Inside a robot's head an air-driven rotary actuator hangs from a shelf between two fixed walls. Shelf and actuator go in together, from the right-hand end.

Datum: middle of the head, underside of the shelf at z = 0; x right, y to the rear.
- Walls: inner faces at y = ±29, 98 long. Each has a full-length groove 6 high and 1.5 deep, centred on z = 4.
- The front wall has holes for M3 screws at x = ±25.5, z = 4.
- Actuator: its top lies against z = 0, with a round boss of 21.96 mm, 3 high, at (-9, 0), and M3 threads 13 mm from the boss's axis in x and in y.
- A turning hub, 20 mm across, stands on the same axis from z = 4 upward.
- Reaction torque about z: 1.1 N·m.
- The distance between the walls varies by a few tenths.
- 300 a year.

The shelf must slide in yet be fixed afterwards, so only one wall holds it. Its front tongue is drawn to the bottom of the groove by two M3 screws, in threads 10 mm deep. They are 51 mm apart and take 1.1 N·m / 51 mm = 22 N. The rear tongue ends 0.5 mm short of its groove's floor, which takes up the walls' variation.

The tongues are 5.9 mm thick in the 6 mm grooves. The left end, which goes in first, is bevelled by 1.8 mm. The shelf is 97 mm long, 0.5 mm short at each end.

A 22 mm through hole does two jobs: it centres the actuator's boss and gives the turning hub 1 mm all round. The actuator's screws go in from above, with their heads sunk 3.5 mm. In 8 mm of thickness that leaves 4.5 mm under them.

It is milled from 6061 and black anodised.

CAD program (FreeCAD, mm):

```python
"""Shelf."""

import FreeCAD as App
import Part
from FreeCAD import Vector

UP = Vector(0, 0, 1)
DOWN = Vector(0, 0, -1)
BACK = Vector(0, 1, 0)
SIDES = (-1, 1)
PITCH = {2: 0.4, 2.5: 0.45, 3: 0.5, 4: 0.7, 5: 0.8}
CLEAR = {2.5: 2.9, 3: 3.4, 4: 4.5, 5: 5.5}
COUNTERBORE, HEAD_SINK = {2.5: 5, 3: 6, 4: 8, 5: 9.5}, {2.5: 2.7, 3: 3.5, 4: 4.5, 5: 5.3}
EDGE = 0.4  # broken edges
PATH_X = -9
BODY_D = 70
HEAD_W = 98
WALL_T = 6
SHELF_T = 8
SHELF_SCREW_X = 25.5
SHELF_GROOVE, SHELF_GAP = (6, 1.5), 0.5  # the shelf is screwed into the front wall's groove, and its rear tongue floats
SHELF_PLAY, SHELF_LEAD = 0.1, 1.8  # off the tongues' thickness, and the bevel of the end that goes in first
BARREL_BOSS = (22, 3)  # the shelf's pilot
BARREL_SCREWS = [(sx * 13, sy * 13) for sx in SIDES for sy in SIDES]


def sink(shape, points, way, *steps):
    """Cuts a round hole of (diameter, depth) corners at each point, going in along way."""
    cutters = []
    for point in points:
        for (d1, z1), (d2, z2) in zip(steps, steps[1:]):
            if z1 == z2:
                continue
            start = point + way * z1
            if d1 == d2:
                cutters.append(Part.makeCylinder(d1 / 2, z2 - z1, start, way))
            else:
                cutters.append(Part.makeCone(d1 / 2, d2 / 2, z2 - z1, start, way))
    return shape.cut(cutters)


def socket(shape, points, way, d, depth):
    """A bore with a lead-in, for a bearing, a bush or a spigot."""
    return sink(shape, points, way, (d + 2 * EDGE, 0), (d, EDGE), (d, depth))


def tap(shape, points, way, m, depth):
    """A blind thread, drilled three pitches deeper."""
    core, deep = m - PITCH[m], depth + 3 * PITCH[m]
    return sink(shape, points, way, (m, 0), (m, depth), (core, depth), (core, deep), (0, deep + 0.3 * core))


def counterbore(shape, points, way, m, head, depth):
    return sink(shape, points, way, (COUNTERBORE[m], 0), (COUNTERBORE[m], head), (CLEAR[m], head), (CLEAR[m], depth))


(groove_w, groove_d), width, between = SHELF_GROOVE, HEAD_W - 2 * SHELF_GAP, BODY_D - 2 * WALL_T
reach = between / 2 + groove_d
depth = between - 2 * SHELF_GAP
tongue_t = groove_w - SHELF_PLAY

shelf = Part.makeBox(width, depth, SHELF_T, Vector(-width / 2, -depth / 2, 0))
tongues = Part.makeBox(width, 2 * reach - SHELF_GAP, tongue_t, Vector(-width / 2, -reach, (SHELF_T - tongue_t) / 2))
shelf = shelf.fuse(tongues).removeSplitter()

side = Part.makePolygon([
    Vector(-width / 2 + SHELF_LEAD, -reach, 0),
    Vector(width / 2, -reach, 0),
    Vector(width / 2, -reach, SHELF_T),
    Vector(-width / 2 + SHELF_LEAD, -reach, SHELF_T),
    Vector(-width / 2, -reach, SHELF_T - SHELF_LEAD),
    Vector(-width / 2, -reach, SHELF_LEAD),
    Vector(-width / 2 + SHELF_LEAD, -reach, 0),
])
shelf = shelf.common(Part.Face(side).extrude(Vector(0, 2 * reach, 0))).removeSplitter()

shelf = socket(shelf, [Vector(PATH_X, 0, 0)], UP, BARREL_BOSS[0], SHELF_T)
shelf = counterbore(shelf, [Vector(PATH_X + x, y, SHELF_T) for x, y in BARREL_SCREWS], DOWN, 3, HEAD_SINK[3], SHELF_T)
shelf = tap(shelf, [Vector(s * SHELF_SCREW_X, -reach, SHELF_T / 2) for s in SIDES], BACK, 3, 10)

result = shelf.removeSplitter()
Part.show(result)
```
